Design the carrier that holds two folding propeller blades on a motor hub.

- Hub: a spigot of 8.95 mm diameter, 12 mm long; the spinner behind, whose M4 screw clamps the carrier to the hub, needs its last 2 mm. A 3 mm drive pin, 8.5 mm off centre, stands 3 mm out of the hub's face.
- Blades, bought: roots 8 mm thick, with a hole for a 3 mm pivot screw. Two heels on each root, 4.8 mm wide and in the middle of its thickness, must meet a flat face 5.5 mm from the pivot, one when spread and one when folded back 90°.
- The blades reach 178 mm from the pivot; the propeller may be 400 mm across.
- Speed up to 9,000 rpm. A blade weighs 13 g, with its mass centre about 80 mm from the shaft.
- Torque: 0.8 N m.
- It must run true without balancing weights.
- 100 a year.

At 9,000 rpm each blade pulls with 0.013 × 0.08 × 942² = 920 N, so the yoke is metal. It is milled from 6061-T6, since 100 a year suit neither casting nor forging.

It is a bar 46 × 16 × 10 mm with a slot in each end. The pivots lie 18 mm from the shaft, which makes the propeller 392 mm across. Each slot is 8.4 mm wide for the 8 mm root and leaves two ears of 3.8 mm. The pivot screw bears on them with 920 / (2 × 3 × 3.8) = 40 MPa.

The slot's floor is 5.5 mm from the pivot, so it is the stop for both heels. Between its corner radii of 1.5 mm it is flat over 5.4 mm, which takes the heels' 4.8 mm. The length of 10 mm leaves 2 mm of the hub's spigot for the spinner.

The centre bore is reamed to 9 mm so that the yoke runs true. A 3.1 mm blind hole, 4 mm deep, takes the drive pin. The pin carries 0.8 / 0.0085 = 94 N, so the clamping screw need not drive by friction.

The model, in FreeCAD:

```python
"""Blade yoke."""

import math
import FreeCAD as App
import Part
from FreeCAD import Vector

Y = Vector(0, 1, 0)
Z = Vector(0, 0, 1)
SIDES = (1, -1)  # right, left


def tan(angle):
    return math.tan(math.radians(angle))


def pad(u0, u1, v0, v1, r):
    """A rectangle between its edges, YOKE_L thick, with rounded corners."""
    box = Part.makeBox(u1 - u0, YOKE_L, v1 - v0, Vector(u0, -YOKE_L, v0))
    corners = [e for e in box.Edges if e.BoundBox.YLength > YOKE_L / 2]
    return box.makeFillet(r, corners)


def hole(at, along, d, depth):
    """A drilled hole, depth to the shoulder of the point."""
    r = d / 2
    shank = Part.makeCylinder(r, depth + 1, at - along, along)
    point = Part.makeCone(r, 0, r / tan(59), at + along * depth, along)
    return shank.fuse(point)


YOKE_L = 10
YOKE_W = 16
BLADE_PIN_R = 18
BLADE_ROOT = 8
HUB_SPIGOT = 9
DRIVE_PIN = 3
DRIVE_PIN_X = -8.5
YOKE_HOLES = [hole(Vector(0, 0, 0), -Y, HUB_SPIGOT, YOKE_L + 2), hole(Vector(DRIVE_PIN_X, 0, 0), -Y, DRIVE_PIN + 0.1, 4),
              *[hole(Vector(s * BLADE_PIN_R, -YOKE_L / 2, YOKE_W / 2), -Z, 3.1, YOKE_W + 1) for s in SIDES]]
BLADE_GAP = BLADE_ROOT + 0.4
BLADE_HEEL = 5.5

end = BLADE_PIN_R + 5
yoke = pad(-end, end, -YOKE_W / 2, YOKE_W / 2, 2)
for s in SIDES:
    u0, u1 = sorted((s * (BLADE_PIN_R - BLADE_HEEL), s * 2 * end))
    yoke = yoke.cut(pad(u0, u1, -BLADE_GAP / 2, BLADE_GAP / 2, 1.5))
for tool in YOKE_HOLES:
    yoke = yoke.cut(tool)

result = yoke
Part.show(result)
```
